Pinned joints between the two halves of a warehouse robot's chassis, and between them and its lift, rock by up to 3.5 degrees whenever the floor changes slope. In each joint a steel eye, 10 mm thick with a 20 mm H7 bore and at least 36 mm across, stands in the middle of a fork 16 mm wide, on a steel pin of 15.92 mm. In half of the joints two of these bushes, one from each face, must carry the eye on the pin under 7.5 kN together and hold it sideways within 1.5 mm in all; the eye enters the fork with the bushes already in it. The joints are indoors and seldom serviced, and 3200 bushes are needed a year.

Slow rocking under high load suits phosphor bronze, turned from bar, as long as it is greased. The joint has no grease nipple, so the bores and the gap between the two bushes are packed with grease before the pin goes in, and again whenever the pin is drawn. Bore and seat are cut in one chucking, so they run true to each other.

The seat is 20.05 mm, a press fit in the eye. It is 4.8 long, so two bushes leave 0.4 between them and both flanges reach the eye's faces. The 16 mm bore leaves 0.08 of play on the pin, of which pressing in takes a part. It bears over 6.3 mm in each bush, so the pressure is 7500 / (2 x 6.3 x 16) = 37 MPa.

The flange does the sideways locating. At 2.5 mm thick, two of them and the eye take 15 of the fork's 16 mm, which leaves 1 mm of float in all. Its diameter of 26 gives a 3 mm wide shoulder round the seat and stays inside the eye's outline. A 1.5 mm chamfer on the flange's outer edge leads the eye into the fork during assembly.

CAD program (CadQuery, mm):

```python
"""Pivot bush. The flange's chamfer leads it into the fork."""

import cadquery as cq

EDGE = 0.5  # lead-in chamfer
PIN_D = 16
BUSH_D = 20
BUSH_FLANGE = (26, 2.5)
BUSH_SEAT = 4.8
BUSH_PRESS = 0.05


def turned(profile):
    """A solid of revolution about z, from (diameter, z) corners."""
    return (
        cq.Workplane("XZ")
        .polyline([(d / 2, z) for d, z in profile])
        .close()
        .revolve(360, (0, 0), (0, 1))
    )


d, (flange, t) = BUSH_D + BUSH_PRESS, BUSH_FLANGE
result = turned([(PIN_D, EDGE - t), (PIN_D + 2 * EDGE, -t), (flange - 3, -t), (flange, 1.5 - t), (flange, 0), (d, 0), (d, BUSH_SEAT - EDGE),
                 (d - 2 * EDGE, BUSH_SEAT), (PIN_D + 2 * EDGE, BUSH_SEAT), (PIN_D, BUSH_SEAT - EDGE)])
```
